Each end wheel of a line-crawling robot stands on a hollow post made of two side pieces, and we want the side piece: eighty a year, eight per robot. It joins a lower and an upper bracket, both 30 mm wide, whose outer ends are 135.5 mm apart. Other parts begin right there, so it must not touch them.

Each bracket has two M3 threads, 10 mm either side of the centreline and 6.5 mm from its outer end. The pair stands 27.5 mm apart. A 4.5 mm lead climbs inside the post and leaves through one side about 100 mm up. The wheel carries up to 45 N, 47 mm out in the direction of the strip's width, and can pull 30 N square to its face.

The pull square to the face decides the thickness. Each strip takes 15 N and bends in an S between its screws, 122.5 mm apart: 15 × 61 = 920 N mm. Beside a slot, 16 mm of width and 3.04 mm of thickness give 24.6 mm³, so the stress stays below 40 MPa. The sideways wheel load acts along the 30 mm width, where the strip is far stiffer.

A flat laser-cut piece of 6061-T6 does this without bending or milling. It is 134.5 mm long, which keeps each end 0.5 mm clear of its neighbours.

Two slots, each 44.7 × 14 mm, lighten it. The upper one ends 115 mm up, so the lead can leave through it. A 6 mm bridge between them ties the two edges together. The four screw holes are countersunk, so that the heads lie flush on the outside.

The model, in CadQuery:

```python
"""Post strip: x runs up the post from the lower bracket's outer end, y across it, z outward from the face on the brackets."""

import cadquery as cq


def pair(y, x=0):
    return [(x, -y), (x, y)]


STRIP = 3.04
SINK_M3 = 6.8
POST = 135.5
POST_WIDE, STRIP_SCREW_Y, STRIP_SCREW_Z, POST_SLOT, POST_SLOT_END, POST_BAY = 30, 10, 6.5, 14, 20, 55
STRIP_GAP = 0.5  # keeps the strip's cut ends off the parts that begin at the brackets' outer ends
SINK_HOLE = 3.2


def strip_screws(long):
    return [p for x in (STRIP_SCREW_Z, long - STRIP_SCREW_Z) for p in pair(STRIP_SCREW_Y, x)]


long = POST

count = round((long - 2 * POST_SLOT_END) / POST_BAY)
pitch = (long - 2 * POST_SLOT_END + 6) / count

result = (
    cq.Workplane("XY", origin=(long / 2, 0, 0))
    .box(long - 2 * STRIP_GAP, POST_WIDE, STRIP, centered=(True, True, False))
    .edges("|Z")
    .fillet(2)
    .faces(">Z")
    .workplane(origin=(long / 2, 0, STRIP))
    .rarray(pitch, 1, count, 1)
    .slot2D(pitch - 6, POST_SLOT)
    .cutThruAll()
    .faces(">Z")
    .workplane(origin=(0, 0, STRIP))
    .pushPoints(strip_screws(long))
    .cskHole(SINK_HOLE, SINK_M3, 90)
)
```
